Cables up to 10 mm thick run along the steel walls of a robot's chassis and have to be tied down above the wall's top edge. Design the bracket.

Datum is the middle between two M5 threads in the wall's outer face, 20 mm apart on a level line and 11 mm below the top edge. The cables lie side by side from 9 to 44 mm out from the wall, and their undersides should be 33 to 34 mm above the datum. A rocking arm moves 93 mm out from the wall. Its motor rocks with it below one bracket on each wall: it begins 10 mm out, and rises at most to 7 mm below the datum. One bracket per robot is screwed under a moving plate instead, where it holds the top of a hanging cable loop that flexes with every lift.

The load is a few newtons of cable. No edge may chafe a sheath. With seven in each robot, we need 2,100 a year.

A few newtons ask for little strength, so the bracket is one strip of 2 mm DC01, laser-cut and bent once. It is tumbled before zinc plating, because a laser-cut edge would wear through the sheath of a cable that moves.

The upright leg carries two 5.5 mm holes, 20 mm apart. The shelf's top lies 33.5 mm above them, so the cables pass clear over the wall. It reaches 44 mm out, enough for the row of cables and far from the rocking arm. The arm's motor stays 38 mm under the shelf, and the heads of M5 cap screws end 7 mm out, 3 mm short of it.

Two 5 mm holes in the shelf, 12 and 38 mm from the wall, take the cable ties. The strip is 36 mm wide, which gives each tied cable a long rest. The same piece holds the hanging loop.

The part in build123d (millimetres):

```python
"""Loom bracket. Cables are tied down on it: along the side walls, and where their loop hangs from the moving plate.
Drawn in its place on a wall: y runs out from the wall's outer face and z up from the ground, so the datum lies at (0, 0, 164)."""

from itertools import pairwise
from build123d import *

TRAY_SCREW_Z = 164
LOOM_Z = 197.5
LOOM_REACH = 44
LOOM_W = 36
LOOM_T = 2
LOOM_HOLES = (-10, 10)
CLEAR = {3: 3.4, 4: 4.5, 5: 5.5, 6: 6.6, 8: 9, 10: 11}
X = Vector(1, 0, 0)
Y = Vector(0, 1, 0)
UNDER = (Align.CENTER, Align.CENTER, Align.MAX)


def facing(point, way, x=None):
    """A place whose z points the given way."""
    return Location(Plane(point, x_dir=x or (Y if abs(way.X) > 0.9 else X), z_dir=way))


def up(points, z=0):
    return [Pos(x, y, z) for x, y in points]


LOOM_SCREWS = [facing((u, LOOM_T, TRAY_SCREW_Z), Y) for u in LOOM_HOLES]


def bore(places, d, depth, lead_in=0):
    """Round holes under the places, with a chamfer at the mouth if asked."""
    with Locations(*places):
        Cylinder(d / 2, depth, align=UNDER, mode=Mode.SUBTRACT)
        if lead_in:
            Cone(d / 2, d / 2 + lead_in, lead_in, align=UNDER, mode=Mode.SUBTRACT)


def bent(points, t, r):
    """The section of a sheet whose outer face runs along the points; it turns left at inner radius r."""
    ways = [(Vector(b) - Vector(a)).normalized() for a, b in pairwise(points)]
    lefts = [Vector(-w.Y, w.X) for w in ways]
    mitres = [lefts[0], *((a + b) / (1 + a.dot(b)) for a, b in pairwise(lefts)), lefts[-1]]
    inner = [Vector(p) + m * t for p, m in zip(points, mitres)]
    with BuildSketch() as sketch:
        Polygon(*points, *((p.X, p.Y) for p in inner[::-1]), align=None)
        for corners, radius in ((inner, r), (points, r + t)):
            fillet([sketch.vertices().sort_by_distance(Vector(p))[0] for p in corners[1:-1]], radius)
    return sketch.sketch


with BuildPart() as part:
    extrude(Plane.YZ * bent([(LOOM_REACH, LOOM_Z), (0, LOOM_Z), (0, TRAY_SCREW_Z - 9)], LOOM_T, LOOM_T), amount=LOOM_W / 2, both=True)
    bore(LOOM_SCREWS, CLEAR[5], LOOM_T)
    bore(up([(0, 12), (0, LOOM_REACH - 6)], LOOM_Z), 5, LOOM_T)

result = part.part
```
